Fitters must see which way a vacuum pump turns before they connect its motor. A small sign on top of the pump shows it.

- Place: the painted, light grey edge of an iron plate, 21 mm wide with 1 mm chamfers.
- Seen from the motor, the edge is flat to the right of the drive shaft's centre line. To the left it curves down at a radius of 155.8 about that shaft.
- The sign is centred on that line, straight above the shaft.
- The shaft turns anticlockwise, seen from the motor.
- The iron plate may not be drilled for it.
- Warm iron, up to 80 °C, and workshop air.
- It must stay readable if its surface is wiped with solvent.
- 400 a year.

The sign is 32 × 11 mm, which leaves 4 mm to the chamfer on each side of the 19 mm flat band. Seen from the motor, an anticlockwise shaft moves left at its top, so the arrow points left, toward the curve.

The arrow is cut right through the sheet. The pump's light paint shows through the black plate, and no print can be wiped away. One laser cut makes outline and arrow together.

The sheet is aluminium, 0.8 mm thick. If it stayed flat, its left end would stand 16² / (2 × 155.8) = 0.8 mm off the iron and the glue would peel there. So that half is rolled to the edge's radius, while the other stays flat. Corners of 1.5 mm radius do not catch a cloth.

The model, in build123d:

```python
"""Direction plate. Shows the way of turning. One half lies on the flat of the oval, the other follows its round."""

from math import radians, tan
from build123d import *

CENTRES = 135
ROTOR_X = CENTRES / 2
BODY_R = 156                    # housing, plates and covers share one oval
PLATE_T = 21
WALL = 11
DRAFT = 1.1                     # degrees, on cast walls that have no taper of their own
ARROW_PLATE, ARROW_T, ARROW_R = (32, 11), 0.8, BODY_R - PLATE_T / 2 * tan(radians(DRAFT))


def outline(points, plane=Plane.XY, r=0):
    """A closed outline on a plane, its corners rounded by r."""
    area = sum(a[0] * b[1] - a[1] * b[0] for a, b in zip(points, [*points[1:], points[0]]))
    with BuildSketch(plane) as sketch:
        Polygon(*(points if area > 0 else points[::-1]), align=None)
        if r:
            fillet(sketch.vertices(), r)
    return sketch.sketch


def oval(r, plane=Plane.XY):
    with BuildSketch(plane) as sketch:
        SlotCenterToCenter(CENTRES, 2 * r)
    return sketch.sketch


def direction_blank():
    with BuildSketch() as blank:
        RectangleRounded(*ARROW_PLATE, 1.5)
        add(outline([(-11, 0), (-5, -3), (-5, -1.5), (10, -1.5), (10, 1.5), (-5, 1.5), (-5, 3)]), mode=Mode.SUBTRACT)
    return blank.sketch


with BuildPart() as plate:
    with BuildSketch(Plane.XZ):
        with Locations((ROTOR_X, -ARROW_R)):
            add(oval(ARROW_R + ARROW_T) - oval(ARROW_R))
    extrude(amount=PLATE_T, both=True)
    extrude(direction_blank(), WALL, both=True, mode=Mode.INTERSECT)

result = plate.part
```
